- Loose pin that keeps a stack of cut sheets from sliding off a table. The operator moves it by hand between holes.
- Holes: 20.5 mm in diameter, through a 6 mm deck. Below it there is either a 60 mm square tube, drilled through both walls, or a 120 mm long sleeve of the same bore.
- The pin must stand by itself and not fall through.
- Stack: 85 mm when full, higher with bent sheets. Sheets may come down on the pin slightly off position.
- Load: 1 kN sideways near the top, when a stack is pushed straight.
- Loader: it lays the sheets on the table. Its forks and stripper combs come down to 65 mm above the deck, across the holes in the square tubes, and must not strike a pin. The sleeves lie beyond the ends of the forks.
- 40 a year.

A stepped round pin does all of this except clear the loader at the square tubes, and is quickly turned from bar. The body is 30 mm in diameter and 215 mm high, and its shoulder rests on the deck.

The shank is 20 mm, with 0.5 mm of play for lifting it out by hand. It is 75 mm long: deck and tube together are 66 mm, so it passes both walls and can't lean. The sleeve takes the same length.

The weakest section is the shank just under the shoulder. 1 kN at 191 mm, where the straight body ends, gives 191 N·m / 785 mm³ = 243 MPa. Mild steel S235 would bend, so the pin is C45.

The last 24 mm taper to 18 mm, which guides a sheet that is up to 6 mm out. A 1 mm chamfer helps the shank find its hole. The pin is painted.

In a square tube the pin is in the loader's way: its top is 215 mm above the deck, and the forks and combs come down 150 mm lower. A pin short enough to pass under them, less than 65 mm, wouldn't hold an 85 mm stack. So pins must be out of the square tubes before the loader runs, and may then stand only in the sleeves. The table's designer is asked for a sign at each of these holes before the pin is put to use: "No pin here while the loader runs". It is 200 mm long and 40 mm high, and is stuck to the outer side of the square tube, which is flat for 44 mm between its rounded corners and where no sheet rubs. The sign only reminds the operator: a pin forgotten there would still be struck.

The model, in build123d:

```python
"""Stack pin."""

from build123d import *

LEAD_IN = 1
PIN_D = 30
PIN_H = 215
PIN_SHANK_D = 20
PIN_SHANK = 75
PIN_TIP_D = 18
PIN_TAPER = 24


def disc(d, z0, z1, spots=((0, 0),), on=Plane.XY, mode=Mode.ADD):
    with BuildSketch(on.offset(z0)) as outline:
        with Locations(*[p[:2] for p in spots]):
            Circle(d / 2)
    extrude(outline.sketch, z1 - z0, dir=on.z_dir, mode=mode)


def spun(profile):
    with BuildSketch(Plane.XZ) as half:
        Polygon(*profile, align=None)
    revolve(half.sketch, Axis.Z)


with BuildPart() as p:
    spun([(0, 0), (PIN_D / 2, 0), (PIN_D / 2, PIN_H - PIN_TAPER), (PIN_TIP_D / 2, PIN_H), (0, PIN_H)])
    disc(PIN_SHANK_D, -PIN_SHANK, 0)
    chamfer(p.faces().sort_by(Axis.Z)[0].edges(), LEAD_IN)

result = p.part
```
